So that a dead robot can be wheeled away, a pull knob at its rear frees both wheel brakes, and this part holds the knob's barrel, threaded M16 x 1 with a 22 mm flange, above the steel floor plate. The barrel's axis is level and 46 mm above the plate, its flange seats 240 mm behind the robot's middle, and a hand pulls rearward with up to 100 N. The plate has two M5 threads 34 mm apart, 15 mm forward of that seat, and castor nuts stand on it from 26 mm forward of the seat; 300 a year, indoors.

The pull tips the bracket rearward with 100 x 46 = 4.6 N m. An angle of 2 mm DC01, 48 mm wide, bears that at 144 MPa at its bend, so it needs no rib or second fold. It is laser cut, bent once and zinc plated.

The upright is 62 mm high, with a 16.5 mm hole for the barrel 46 mm up. The foot turns forward and is 24 mm long. That takes in the two 5.5 mm screw holes and stops about 2 mm short of the castor nuts. The screws go in from above, before the rear cover is on.

The model, in OpenSCAD:

```openscad
// Release bracket. Its origin lies on the floor plate, under the outer face.

$fn = 96;

CLEAR_5 = 5.5;  // clearance hole
SHEET = 2;  // folded steel
BEND_R = 2;
CASTOR_H = 84;
FLOOR_Z = CASTOR_H;
FLOOR_T = 5;
FLOOR_TOP = FLOOR_Z + FLOOR_T;
FLANGE = 24;
FLANGE_HOLE = 15;
RELEASE_AT = [140, 135];
RELEASE_W = 48;
RELEASE_H = 62;
RELEASE_SCREWS = 34;
RELEASE_HOLE = 16.5;
eps = 0.01;

function arc(c, r, from, to, steps = $fn / 4) =
    [for (i = [0:steps])
        let (a = from + (to - from) * i / steps)
        c + r * [cos(a), sin(a)]];

// The section of folded sheet, with the bend at the origin.
module folded(flange, height) {
    outer_r = BEND_R + SHEET;
    centre = [-outer_r, outer_r];
    polygon(concat(
        [[-flange, 0]],
        arc(centre, outer_r, -90, 0),
        [[0, height], [-SHEET, height]],
        arc(centre, BEND_R, 0, -90),
        [[-flange, SHEET]]
    ));
}

module bracket() {
    difference() {
        rotate([90, 0, 90])
            linear_extrude(RELEASE_W, center = true)
                folded(FLANGE, RELEASE_H);

        translate([0, eps, RELEASE_AT[1] - FLOOR_TOP])
            rotate([90, 0, 0])
                cylinder(d = RELEASE_HOLE, h = SHEET + 2 * eps);

        for (i = [-1, 1])
            translate([i * RELEASE_SCREWS / 2, -FLANGE_HOLE, -eps])
                cylinder(d = CLEAR_5, h = SHEET + 2 * eps);
    }
}

bracket();
```
